Please design the shaft that links a door closer's arm to its piston. The worst torque is 24 N m, when someone forces the door shut, and it must last 500,000 cycles.

From the shaft's mid-length:
- The piston's rack is module 1.25, 20 degrees, up to 19 mm wide, with its reference line 7.875 mm from the shaft's axis. It must travel 30.8 mm in 235 degrees.
- Flanged bushes, 12 mm bore, have their inner faces at ±10.75 mm.
- O-rings at ±20.9 mm have an 11.4 mm bore as fitted, and slide on over the shaft's ends.
- The arm is 5 mm thick with a 9.1 mm square hole. It seats at 24.6 mm on either end, held by an M5 screw and washer.

The shaft goes in sideways through a 21 mm bore, and may be put in either way round.

A travel of 30.8 mm in 235 degrees (4.10 rad) means a pitch radius of 7.5 mm, so 12 teeth. The rack's line lies 0.375 mm beyond that, which is a profile shift of 0.3 and thickens the tooth roots. The tips are 18.25 mm across and pass the 21 mm bore.

The toothed part is 21 mm long, leaving 0.25 mm to each bush. The 11.97 mm journals lie below the tooth roots, so a hob can run out over them.

Each end has a 9 mm square, 4.8 mm long, so the screw clamps the 5 mm arm onto the shoulder. Its corners are turned to 11.4 mm to pass the O-ring, and a short cone leads the ring up to the journal. A tooth lines up with every flat, so either way round works.

Taken as a 9 mm tube with a 5 mm bore, the square sees 185 MPa in shear. That calls for 42CrMo4, with teeth and journals induction-hardened and the journals ground.

The part in FreeCAD (millimetres):

```python
"""Pinion. Axis z, with a tooth in line with each flat, so that it goes in either way round."""

import math
import FreeCAD as App
import Part
from FreeCAD import Vector

MODULE = 1.25
TEETH = 12
SHIFT = 0.3
PRESSURE = 20
BACKLASH = 0.1
GEAR_W, GEAR_CHAMFER, JOURNAL_D, SHOULDER_Y = 21, 0.5, 11.97, 24.6
SQUARE, SQUARE_L, CORNER_D, SEAL_RAMP = 9, 4.8, 11.4, 1  # the seal passes the square's corners, and climbs a 16 degree cone
SCREW_M = 5
SCREW_PITCH = 0.8
SCREW_TAP = 10.5
SCREW_DRILL = 13.5
PITCH_R = MODULE * TEETH / 2
TIP_R, ROOT_R = PITCH_R + MODULE * (1 + SHIFT), PITCH_R - MODULE * (1.25 - SHIFT)


def tan(degrees):
    return math.tan(math.radians(degrees))


def turned(points):
    """A solid of revolution about z, from (radius, z) points."""
    outline = [Vector(r, 0, z) for r, z in points + points[:1]]
    return Part.Face(Part.makePolygon(outline)).revolve(Vector(0, 0, 0), Vector(0, 0, 1), 360)


def drilled(d, depth, start=0):
    """A hole down -z that ends in the point of a 140 degree drill."""
    return turned([(0, start), (d / 2, start), (d / 2, start - depth), (0, start - depth - d / 2 * tan(20))])


def flank(r):
    """Half the angle that a pinion tooth takes at radius r."""
    base = PITCH_R * math.cos(math.radians(PRESSURE))
    involute = lambda a: math.tan(a) - a
    thick = MODULE * (math.pi / 2 + 2 * SHIFT * tan(PRESSURE)) - BACKLASH
    return thick / 2 / PITCH_R + involute(math.radians(PRESSURE)) - involute(math.acos(min(base / r, 1)))


def spline(points):
    curve = Part.BSplineCurve()
    curve.interpolate(points)
    return curve.toShape()


end, base = SHOULDER_Y + SQUARE_L, PITCH_R * math.cos(math.radians(PRESSURE))
at = lambda r, a: Vector(r * math.cos(a), r * math.sin(a), 0)

step, root = 2 * math.pi / TEETH, flank(base) + 0.03
radii = [base + (TIP_R - base) * (i / 5) ** 1.5 for i in range(6)]
edges = []
for k in range(TEETH):
    mid = k * step
    rise, fall = [[at(r, mid + way * flank(r)) for r in radii] for way in (-1, 1)]
    edges += [
        Part.LineSegment(at(ROOT_R, mid - root), rise[0]).toShape(),
        spline(rise),
        Part.Arc(rise[-1], at(TIP_R, mid), fall[-1]).toShape(),
        spline(fall[::-1]),
        Part.LineSegment(fall[0], at(ROOT_R, mid + root)).toShape(),
        Part.Arc(at(ROOT_R, mid + root), at(ROOT_R, mid + step / 2), at(ROOT_R, mid + step - root)).toShape(),
    ]
teeth = Part.Face(Part.Wire(edges)).extrude(Vector(0, 0, GEAR_W / 2))

# a 45 degree cone chamfers the teeth; its seam lies in a gap between two of them
chamfer_r = TIP_R - GEAR_CHAMFER
cone = Part.makeCone(chamfer_r + GEAR_W / 2, chamfer_r, GEAR_W / 2)
cone.rotate(Vector(0, 0, 0), Vector(0, 0, 1), 180 / TEETH)

journal = turned([
    (0, 0), (JOURNAL_D / 2, 0), (JOURNAL_D / 2, SHOULDER_Y - SEAL_RAMP),
    (CORNER_D / 2, SHOULDER_Y), (CORNER_D / 2, end - 0.4), (CORNER_D / 2 - 0.4, end), (0, end),
])
square = Part.makeBox(SQUARE, SQUARE, SQUARE_L, Vector(-SQUARE / 2, -SQUARE / 2, SHOULDER_Y))
around_square = Part.makeCylinder(JOURNAL_D, SQUARE_L, Vector(0, 0, SHOULDER_Y)).cut(square)
thread = Part.makeCylinder(SCREW_M / 2, SCREW_TAP, Vector(0, 0, end - SCREW_TAP))

# one end, then the other
half = (
    teeth.common(cone)
    .fuse(journal)
    .cut(around_square)
    .cut(thread)
    .cut(drilled(SCREW_M - SCREW_PITCH, SCREW_DRILL, end))
)
pinion = half.fuse(half.mirror(Vector(0, 0, 0), Vector(0, 0, 1))).removeSplitter()

result = pinion
Part.show(result)
```
